- Folding arm of a toy quadcopter, carrying one rotor; 200,000 a year.
- Datum: rotor axis at the joint with a cover below; x away from the body, z up, mm.
- Hinge axis at (-77, -3.4). The body offers a hole 8.6 across from z 6.1 to 8.7. A disc retains the arm from above, on two 1.4 screws 2.6 either side of the axis. Two 0.7 motor leads must pass through the hinge. Travel is 100°, between two stops on the body that meet the sides of the arm's root.
- Inside the outer end: a drive plate 18.2 across at z 2.4 to 3.5, a gear 14.2 across up to z 5.7, and its 4.2 stem rising to a propeller at z 10.
- The motor, at x -8.55, hangs below and needs cooling air.
- Cover screws, 1.4, at (-61, 0), (-13, ±6.7) and (8.8, 0).
- A removable guard has two prongs, entering from the outer end at z 0 to 2.3, |y| 1.65 to 4.94 at the bottom; their outer sides lean in to |y| 3.8 at the top. It must fit only one way up. Its two barbs snap in at the sides, at x -4.8 to -2.6, and reach in to |y| 9.55.
- Loads: 0.5 N thrust, 10 N knocks at the rotor.

A 10 N knock acts 77 mm from the hinge and puts 0.77 N m into the root, so strength is needed there and lightness elsewhere. The arm is an ABS moulding, open below like a channel, which a cover later closes. Its walls are 1.7 mm at the root and fade to 1.0 between x -56 and -40.

An 8.4 mm post is moulded on the root and turns in the body's hole with 0.2 of play. A 6.2 x 2.2 slot through it passes the leads, between two pilots for the retaining screws.

The shank is 11.5 wide. It grows into a round pod of 10.3 radius that clears the gear, with a 4.8 hole for the stem. Ledges and two keys inside locate the drive plate, and the cover holds it up against the ledges, so it needs no screws of its own. Slots inboard of the pod let the rotor's downwash in to the motor. The guard's slots have leaning outer sides, so it enters only one way up, and two notches in the pod's rim take its barbs.

CAD program (CadQuery, mm):

```python
"""Front right arm."""

import math
import cadquery as cq

WALL = 1.0
PLAY = 0.2                                  # between mouldings that move
SNUG = 0.05                                 # between mouldings that locate each other
PILOT = 1.1
PILOT_DEEP = 4.0
BOSS = 3.2
HEAD_SINK, CLAMPED = 1.5, 1.1               # depth of a counterbore, and the plastic under a head
LENGTH, OFFSET, KINK = 77, 3.4, -66
ARM_W, NECK_W, ROOT_R, ROOT_H = 11.5, 13.6, 5.8, 6
ROOT_WALL, ROOT_FADE = 1.7, (-56, -40)      # the root is thicker inside, where a knock bends the arm most, and fades out between these x
ARM_LEVELS = [(0, 0), (2.2, 0.07), (4.4, 0.2), (6, 0.55), (7, 1.2), (7.5, 2.1)]  # z, set in by
ARM_ROOM_LEVELS = [(-1, 0), (1.6, 0.07), (4.2, 0.2), (5.6, 0.55), (6.2, 1.0), (6.5, 1.7)]
CREASE_X, CREASE_SKEW, CREASE_RAMP = -54, 40, 9
POD_R, POD_H = 10.3, 8.9
POD_PROFILE = [(POD_R, 0, 0), (POD_R - 0.25, 8, 2), (4, POD_H, 0)]  # radius, z, corner radius
POD_CROWN_D, POD_PIP_X = 15.4, -6           # the raised disc on the pod, and the pip in it
VENTS, VENT_Y, VENT_W = [(-13.2, 3.4), (-18.5, 4.4), (-24.2, 4.4)], 2.5, 1.6  # x, length
POD_SCREW, POD_LUG, POD_LUG_H, ROOT_SCREW_X = (-13, 6.7), 3.8, 4.7, -61
NOSE_SCREW_X, NOSE_BOSS = 8.8, 2.8          # a fourth screw holds the cover ahead of the gear
COVER_T = 1.1
LEDGE_ANGLES, LEDGE_R = (45, 118, -45, -118), 7.9
POST_D = 8.4
POST_SLOT = (6.2, 2.2)
POST_SCREW = 2.6
COLLAR_H = 2.6
DECK_Z = ROOT_H + PLAY / 2
POST_TOP = DECK_Z + COLLAR_H + PLAY / 2
HOLDER_Z = 2.4
HOLDER_TOP = 3.5
STEM_D = 4
HORN_NOTCH = (-5.2, -1.8)
TONGUE_END, TONGUE_W, TONGUE_LEAN = 7, 10, 1.2  # two prongs, whose outer sides lean, so that they go in only the right way up


def polar(radius, angle):
    return cq.Vector(radius * math.cos(math.radians(angle)), radius * math.sin(math.radians(angle)))


def oblong(x0, x1, y0, y1, radius=0):
    return [(x0, y0, radius), (x1, y0, radius), (x1, y1, radius), (x0, y1, radius)]


def outline(points, inset=0.0, plane="XY", height=0.0):
    """A closed wire through anticlockwise corners (u, v, radius), each side set in by inset."""
    corners = []
    for before, (u, v, radius), after in zip(points[-1:] + points[:-1], points, points[1:] + points[:1]):
        at = cq.Vector(u, v)
        come = (at - cq.Vector(before[0], before[1])).normalized()
        go = (cq.Vector(after[0], after[1]) - at).normalized()
        at = at + cq.Vector(-come.y - go.y, come.x + go.x) * (inset / (1 + come.dot(go)))
        turn = math.atan2(come.cross(go).z, come.dot(go))
        radius = radius and max(radius - math.copysign(1, turn) * inset, 0.15)
        reach = radius * math.tan(abs(turn) / 2)
        middle = at + (go - come).normalized() * (radius / math.cos(turn / 2) - radius)
        corners.append((at - come * reach, middle, at + go * reach))
    first = corners[0][0]
    wire = cq.Workplane(plane).workplane(offset=height).moveTo(first.x, first.y)
    for (start, middle, end), following in zip(corners, corners[1:] + corners[:1]):
        if (end - start).Length > 1e-6:
            wire = wire.threePointArc(middle, end)
        if (following[0] - end).Length > 1e-6:
            wire = wire.lineTo(following[0].x, following[0].y)
    return wire.close()


def stack(points, levels, ruled=True):
    """A loft of one outline through levels (height, set in by)."""
    wires = [outline(points, inset, height=z).val() for z, inset in levels]
    return cq.Workplane(obj=cq.Solid.makeLoft(wires, ruled))


def drafted(points, root, tip, draft, inset=0.0):
    """An outline carried from height root to height tip, narrowing by the draft."""
    return stack(points, [(root, inset), (tip, inset + abs(tip - root) * math.tan(math.radians(draft)))])


def prism(points, start, end, plane="XY"):
    return outline(points, plane=plane, height=start).extrude(end - start)


def pins(places, d, tip, root, draft=0.6):
    """Bosses or cored holes, d across at height tip and widening towards height root."""
    height = abs(root - tip)
    wide = d / 2 + height * math.tan(math.radians(draft))
    way = cq.Vector(0, 0, math.copysign(1, root - tip))
    pin = cq.Solid.makeCone(d / 2, wide, height, cq.Vector(0, 0, tip), way)
    return cq.Workplane("XY").pushPoints(places).eachpoint(lambda at: pin.moved(at)).combine()


def root_heading():
    """The angle by which an arm's root is cranked from its length."""
    return math.degrees(math.atan2(-OFFSET, KINK + LENGTH))


def arm_plan():
    """The outline of a left arm: round root, crank, shank, and a neck that runs into the pod."""
    pivot, along, across = cq.Vector(-LENGTH, OFFSET), polar(1, root_heading()), polar(1, root_heading() + 90)
    sides = []
    for side in (-1, 1):
        flank = pivot + across * (side * ROOT_R)
        heel, knee = flank - along * ROOT_R, flank + along * ((side * ARM_W / 2 - flank.y) / along.y)
        sides.append([(heel.x, heel.y, ROOT_R), (knee.x, knee.y, 12), (-30, side * ARM_W / 2, 60), (-3, side * (NECK_W / 2 + 0.5), 0)])
    return sides[0] + sides[1][::-1]


def arm_skin(inset=0.0):
    """A left arm's outer body, or with an inset the room in it."""
    share = inset / WALL
    levels = [(z + (low - z) * share, by + (less - by) * share + inset) for (z, by), (low, less) in zip(ARM_LEVELS, ARM_ROOM_LEVELS)]
    crease = cq.Plane(origin=(CREASE_X, 0, 0), xDir=polar(1, CREASE_SKEW), normal=polar(1, CREASE_SKEW - 90))
    flat = [(-50, ROOT_H - inset, 0), (0, ROOT_H - inset, 0), (2 * CREASE_RAMP, 2 * ARM_LEVELS[-1][0] - ROOT_H - inset, 0), (-50, 12, 0)]
    # the inset brings the inner side of the pod's profile onto the axis
    profile = [(-inset, -2 * inset, 0), (POD_R, -2 * inset, 0), *POD_PROFILE[1:], (-inset, POD_H, 0)]
    pod = (
        outline(profile, inset, "XZ")
        .revolve(360, (0, 0, 0), (0, 1, 0))
        .rotate((0, 0, 0), (0, 0, 1), 7)
    )
    return stack(arm_plan(), levels, ruled=False).cut(prism(flat, -40, 40, crease)).union(pod)


def prong_section(low, high):
    """The left slot for the guard's prongs, seen along the arm, between two heights."""
    inner, outer = NOSE_BOSS / 2 + PLAY, lambda z: TONGUE_W / 2 - TONGUE_LEAN * z / HOLDER_Z
    return [(inner, low, 0), (outer(low), low, 0), (outer(high), high, 0), (inner + 0.15, high, 0)]


def guard_slots(reach=2):
    """The notches in the pod's rim for the guard's prongs and for its barbs"""
    notch = drafted(oblong(*HORN_NOTCH, POD_R - 2.8, POD_R + reach), -1, HOLDER_Z, 3, inset=-0.15)
    prong = prism(prong_section(-1, HOLDER_Z), TONGUE_END - PLAY, POD_R + reach, "YZ")
    return prong.union(notch).mirror("XZ", union=True)


def root_room():
    """The channel in the thick root, which widens and rises until it is that of the shank."""
    start, end = ROOT_FADE
    channel = stack(arm_plan(), [(-1, ROOT_WALL), (ROOT_H - ROOT_WALL, ROOT_WALL + 0.25)])
    rows = [(start, ARM_W / 2 - ROOT_WALL - SNUG, ROOT_H - ROOT_WALL - SNUG), (end + 2, ARM_W / 2 - WALL + 0.25, ARM_ROOM_LEVELS[-1][0] + 0.5)]
    flare = [
        outline([(-half, -2, 0), (half, -2, 0), (half - 0.3, top, 0), (0.3 - half, top, 0)], plane="YZ", height=x).val()
        for x, half, top in rows
    ]
    return channel.union(cq.Workplane(obj=cq.Solid.makeLoft(flare, True)))


def arm_body():
    pod_screws = [POD_SCREW, (POD_SCREW[0], -POD_SCREW[1])]
    nose_screw, root_screw = (NOSE_SCREW_X, 0), (ROOT_SCREW_X, 0)
    lining = arm_skin(WALL / 2)
    body = (
        arm_skin()
        .union(pins([(0, 0)], POD_CROWN_D, POD_H + SNUG, POD_H - 0.9, 20))
        .union(pins(pod_screws, POD_LUG - 0.2, POD_LUG_H, 0, 1))
        .cut(arm_skin(WALL))
    )

    # the thicker root, screw bosses, ledges and keys for the drive plate
    root = prism(oblong(-100, ROOT_FADE[1] + 1, -15, 15), 0, POD_H).intersect(lining).cut(root_room())
    body = body.union(root).union(pins([root_screw], BOSS, HEAD_SINK + CLAMPED - COVER_T, ROOT_H - WALL / 2))
    ribs = drafted(oblong(-0.6, 0.6, LEDGE_R + 0.3, POD_R), POD_H, HOLDER_Z - 0.8, 0.6).mirror("XZ", union=True)
    ledge = drafted(oblong(LEDGE_R, POD_R, -0.55, 0.55), POD_H, HOLDER_TOP, 0.6)
    for angle in LEDGE_ANGLES:
        ribs = ribs.union(ledge.rotate((0, 0, 0), (0, 0, 1), angle))
    ribs = ribs.union(pins(pod_screws, BOSS, 0, POD_H)).union(pins([nose_screw], NOSE_BOSS, 0, POD_H))
    body = body.union(ribs.intersect(lining))
    pod_pilots = (
        cq.Workplane("XY", origin=(0, 0, -1))
        .pushPoints([*pod_screws, nose_screw])
        .circle(PILOT / 2)
        .extrude(PILOT_DEEP - 0.4 + 1)
    )
    root_pilot = cq.Workplane("XY").pushPoints([root_screw]).circle(PILOT / 2).extrude(ROOT_H - WALL)
    body = body.cut(pod_pilots).cut(root_pilot)

    # the hollow pivot post
    post = (
        cq.Workplane("XY", origin=(-LENGTH, OFFSET, ROOT_H))
        .circle(POST_D / 2)
        .extrude(POST_TOP - ROOT_H)
        .faces(">Z")
        .chamfer(0.3)
    )
    hollow = (
        cq.Workplane("XY", origin=(-LENGTH, OFFSET, ROOT_H - ROOT_WALL - 0.5))
        .slot2D(*POST_SLOT, 90)
        .pushPoints([(POST_SCREW, 0), (-POST_SCREW, 0)])
        .circle(PILOT / 2)
        .extrude(POST_TOP)
    )
    body = body.union(post).cut(hollow)

    # the gear's stem, cooling slots, the pips on root and pod, and the guard's slots
    body = body.cut(cq.Workplane("XY", origin=(0, 0, 5.5)).circle(STEM_D / 2 + 0.4).extrude(5))
    for x, length in VENTS:
        vents = (
            cq.Workplane("XY", origin=(0, 0, 5.5))
            .pushPoints([(x, VENT_Y), (x, -VENT_Y)])
            .rect(length, VENT_W)
            .extrude(5)
            .edges("|Z")
            .fillet(0.6)
        )
        body = body.cut(vents)
    return (
        body
        .cut(pins([root_screw], 1.6, ROOT_H - 0.1, ROOT_H + 0.5, 30))
        .cut(pins([(POD_PIP_X, 0)], 1.2, POD_H - 0.15, POD_H + 0.5, 30))
        .cut(guard_slots())
    )


result = arm_body().mirror("XZ")
```
